Each front pole case of an 800 A transfer switch needs a cover, fitted without tools, that closes its front across the seam and traps a window frame; the contacts behind it draw arcs, the room reaches 40 °C, and 2,000 are needed a year. Measured from the case's flat front plane and the window's centre, the cases are 156 mm high and stand at 65 mm pitch. Their front is flat to 63 mm above and below centre, then slopes back 3 mm by 78, and from 11.9 to 15.1 mm behind the plane the top has a slot 24 mm wide and the bottom a catch 8 mm wide and 1.2 mm deep, while the frame has a 42 x 57 mm nose that ends 3 mm in front of the plane and a 47 x 62 mm flange, 1.5 mm thick, that lies on the case.

The cover has to go on without tools, hold the frame and resist flame, so I mould it in flame-retardant polycarbonate; 2,000 a year carries the mould. It is 3 mm thick, which brings its face level with the frame's nose, and its back follows the slope of the case. At 64.2 mm wide it leaves 0.8 mm to the next cover.

The window is 42.3 x 57.3 mm. A recess behind it, 1.5 mm deep, takes the flange, so the frame is trapped once the cover is on.

Two tongues, 14 mm wide and 1.6 mm thick, reach back over the case. Their barbs stand 0.6 mm inward and sit 0.25 mm behind the front edges of slot and catch. Snapping on bends each tongue over 9.3 mm: 1.5 x 1.6 x 0.6 / 9.3² = 1.7% strain, which polycarbonate stands. Openings in the face, in line with the barbs, let the mould form them without slides.

The model, in OpenSCAD:

```openscad
// Pole cover.

$fn = 96;

DRAFT = 0.5;
SHUT_OFF = 3;
POLE_PITCH = 65;
COVER_T = 3;
DECK = 104;
HALF_H = 78;
FLAT_H = 63;
SLOPE = 3;
WINDOW = [42, 57];
LINER_WALL = 1.5;
GAS_SLOTS = [-38.5, -30.5, -22.5];
COVER_BACK = COVER_T + SLOPE - 0.2;
COVER_HOOK = COVER_T + DECK / 2 + GAS_SLOTS[0] - 1.4;
COVER_BARB_W = 6;

half = POLE_PITCH / 2 - 0.4;
back = COVER_BACK;
tip = COVER_HOOK + 2.5;
eps = 0.01;

// Extrudes a w by h rectangle (x, z) along Y; with draft it narrows toward the end.
module pad(w, h, start, end, draft = 0, z = 0) {
    length = abs(end - start);
    inset = 2 * length * tan(draft);
    translate([0, start, z])
        rotate([end > start ? -90 : 90, 0, 0])
            linear_extrude(height = length, scale = [1 - inset / w, 1 - inset / h])
                square([w, h], center = true);
}

// Extrudes a profile drawn in (y, z) along X, centred.
module along_x(width) {
    rotate([90, 0, 90])
        linear_extrude(height = width, center = true)
            children();
}

module barb_windows() {
    intersection() {
        for (s = [-1, 1])
            pad(COVER_BARB_W + 2.4, 4.2, 0, COVER_HOOK, SHUT_OFF, s * HALF_H);
        pad(POLE_PITCH, 2 * HALF_H + 0.6, 0, COVER_HOOK, DRAFT);
    }
}

module cover_hollow() {
    along_x(2 * POLE_PITCH)
        polygon([
            [COVER_BACK + 1, 1 - HALF_H], [COVER_BACK, 1 - HALF_H], [COVER_T, -FLAT_H],
            [COVER_T, FLAT_H], [COVER_BACK, HALF_H - 1], [COVER_BACK + 1, HALF_H - 1]
        ]);
}

// Slopes the front face away toward the upper end.
module front_slope() {
    top = 2 * HALF_H - FLAT_H;
    along_x(2 * POLE_PITCH)
        polygon([[0, FLAT_H], [2 * SLOPE, top], [-1, top], [-1, FLAT_H]]);
}

// Arm at the upper end, with its foot in the cover and a barb at the tip.
module clip() {
    foot = SLOPE + 0.5;
    foot_in = (back - foot) * tan(1);
    arm_in = (tip - back) * tan(DRAFT);
    intersection() {
        along_x(20)
            polygon([
                [foot, HALF_H - 0.3 + foot_in], [back, HALF_H - 0.3],
                [back, HALF_H], [tip, HALF_H + arm_in],
                [tip, HALF_H + 1.6 - arm_in], [back, HALF_H + 1.6],
                [foot, HALF_H + 1.6 - foot_in]
            ]);
        linear_extrude(height = HALF_H + 5)
            polygon([
                [foot_in - 7, foot], [7 - foot_in, foot], [7, back],
                [7 - arm_in, tip], [arm_in - 7, tip], [-7, back]
            ]);
    }
    along_x(COVER_BARB_W)
        translate([0, HALF_H])
            polygon([[COVER_HOOK, 0.5], [COVER_HOOK, -0.6], [COVER_HOOK + 0.5, -0.6], [tip, 0.5]]);
}

// Clips over the front of a pole; y = 0 is its face.
module pole_cover() {
    difference() {
        union() {
            difference() {
                pad(2 * half, 2 * HALF_H, back, 0, 1);
                cover_hollow();
                pad(WINDOW[0] + 5.3, WINDOW[1] + 7, COVER_T + eps, COVER_T - LINER_WALL, 1);
                pad(WINDOW[0] + 0.3, WINDOW[1] + 0.3, COVER_T, -eps, 1);
                for (s = [0, 1])
                    mirror([0, 0, s]) front_slope();
            }
            for (s = [0, 1])
                mirror([0, 0, s]) clip();
        }
        barb_windows();
    }
}

pole_cover();
```
